The thumb of a prosthetic hand swings on a fixed pin and is pushed by a link. This part connects pin, link and thumb. Datum: the pin's axis; angles run from the hand's length toward the palm.
- Pin: 5 mm, hardened, fixed in the hand's frame. The part turns on it through about 36 degrees at every grip.
- Link: a 3 mm pin seat, 17.5 mm from the axis at 245 degrees.
- Thumb's plastic body: its line leaves the axis at 41 degrees; tip 54 mm out; about 18 mm thick and 19 mm wide, of which 6.7 mm lie beyond the frame's face. On the fingers' side a rubber pad takes the plastic's place, 3.4 mm from that line at the nearest.
- Room along the pin: 3.7 mm between the frame and the link.
- Worst load from the drive: 1,100 N from the link, square to the arm, with the thumb blocked at its tip.
- Grip cycles: up to 800 a day, no servicing.
- Yearly need: 200.

The link's push makes this a two-armed lever: 1,100 N x 17.5 mm is 19 N m. With 3.7 mm of room it has to be a plate, and 3 mm leaves running clearance on both faces.

The lever arm is 7 mm wide and sees 1,100 x 12 / 24.5 = 540 MPa at the hub's edge. The blade toward the thumb is 6.8 mm deep at 10 mm out; the tip's 350 N puts up to 350 x 44 / 23 = 670 MPa there. That rules out soft stainless, so I take 420 and harden it. Hardening also serves the eye, which turns on a hardened pin at every grip.

The outline is cut by laser, and the holes are drilled in a jig while the plate is soft. After hardening the eye is ground to 5.03 mm, for a close running fit. The hub's 5.5 mm radius leaves 3 mm of steel round it.

On the other side a tapering blade reaches 32 mm into the thumb, to be bonded there. It follows the 41 degree line, but the plastic round it is uneven: about 3 mm over the face toward the link, 13 mm over the other, and only about 0.4 mm at the thinnest between its edge and the rubber pad, after 0.15 mm for the glue. So the blade is bonded over its whole faces, not only along its edges.

The part in OpenSCAD (millimetres):

```openscad
// Thumb core.

$fn = 96;

CORE_T = 3;
CORE_WAIST = [10, 3.4];
LEVER = [17.5, 245];
THUMB_PIN = [5, 16];
LINK_PIN_PRESS = 3;
THUMB_BLADE = [30, 41];

THUMB_EYE = THUMB_PIN[0] + 0.03;

eps = 0.01;


module blade_sketch(hub, slope, tip) {
    waist = CORE_WAIST[0];
    half = CORE_WAIST[1];
    end = tip[0];
    nose = tip[1];
    rotate(slope) {
        circle(hub);
        polygon([[0, -hub + 1], [waist, -half], [end, -nose], [end, nose], [waist, half], [0, hub - 1]]);
        translate([end, 0]) circle(nose);
    }
}


THUMB_HUB = 5.5;


module thumb_core_sketch() {
    blade_sketch(THUMB_HUB, THUMB_BLADE[1], [THUMB_BLADE[0], 2.2]);
    rotate(LEVER[1])
        hull() {
            circle(d = 7);
            translate([LEVER[0], 0]) circle(d = 7);
        }
}


module hole(d) {
    translate([0, 0, -eps]) cylinder(d = d, h = CORE_T + 2 * eps);
}


difference() {
    linear_extrude(CORE_T) thumb_core_sketch();
    hole(THUMB_EYE);
    rotate(LEVER[1]) translate([LEVER[0], 0, 0]) hole(LINK_PIN_PRESS);
}
```
